A shallow aluminium trough hangs above the electrics of a water analyser and catches drips. Its two ends are open; this part closes one and hangs the trough from the beam beside it.

- The trough is 1.5 mm sheet, 530 mm from front to back, with sides 20 mm high and bends of 3 mm outside radius.
- It is 701 mm long and hangs between two beams whose faces are 704 mm apart.
- Each beam has a slot for M4 nuts, 78.5 mm above the trough's underside. The beam's own underside is at 63.5 mm. Crossing beams 30 mm wide block it at 38 and 270 mm from the trough's front edge.
- The joint with the trough must hold water.
- If the drain blocks, the full trough weighs 8.4 kg, shared by both ends.
- 40 are needed a year.

Only 1.5 mm is left between trough and beam at each end, so the part is one flat sheet of that thickness. I use 5052, which welds well to the trough, and laser-cut it without a bend.

The lower edge follows the trough's section: 530 mm long, 20 mm high, with 3 mm corner radii that match its bends. That leaves a close seam to weld.

Two ears rise from the top edge to the beam's slot, each 30 mm wide with a 4.5 mm hole at 78.5 mm. They stand 170 and 450 mm from the front edge, clear of both crossing beams. The roots have 4 mm radii. A full trough's middle is 265 mm from the front edge, nearer the front ears, so each of these takes about 27 N and each rear one 14 N: under 1 MPa beside the hole. The beam's face backs only the top 25 mm of each ear. The 43.5 mm below it stand free, but the weight pulls along them and bends them little.

The part in CadQuery (millimetres):

```python
"""Drip roof end, which closes the trough. x = 0 is 150 mm behind the trough's front edge; y = 0 is its underside, and y points up."""

import cadquery as cq

CLEAR = {3: 3.4, 4: 4.5, 5: 5.5, 6: 6.6, 8: 9}
PROFILE = 30
BASE_T = 20
BASE_Z = 905
TUB_T = 1.5
TUB_Z = BASE_Z - BASE_T - TUB_T
DRIP_ROOF_Y = (-150, 380)
DRIP_ROOF_Z = 760
DRIP_ROOF_LIP = 20
DRIP_ROOF_T = 1.5
DRIP_ROOF_EARS = (20, 300)

DRIP_ROOF_SLOT_Z = TUB_Z - 1.5 * PROFILE

(y0, y1), lip, hole = DRIP_ROOF_Y, DRIP_ROOF_LIP, DRIP_ROOF_SLOT_Z - DRIP_ROOF_Z
ears = [corner for y in DRIP_ROOF_EARS[::-1] for corner in ((y + 15, lip), (y + 15, hole + 10), (y - 15, hole + 10), (y - 15, lip))]
end = (
    cq.Workplane("XY")
    .polyline([(y0, 0), (y1, 0), (y1, lip), *ears, (y0, lip)])
    .close()
    .extrude(DRIP_ROOF_T)
)

# Ear corners, then the two lower corners
end = (
    end.edges("|Z")
    .edges(cq.selectors.BoxSelector((y0 + 1, lip - 1, -1), (y1 - 1, hole + 11, DRIP_ROOF_T + 1)))
    .fillet(4)
)
end = end.edges("|Z and <Y").fillet(2 * DRIP_ROOF_T)

end = (
    end.faces(">Z")
    .workplane(origin=(0, 0, 0))
    .pushPoints([(y, hole) for y in DRIP_ROOF_EARS])
    .hole(CLEAR[4])
)

result = end
```
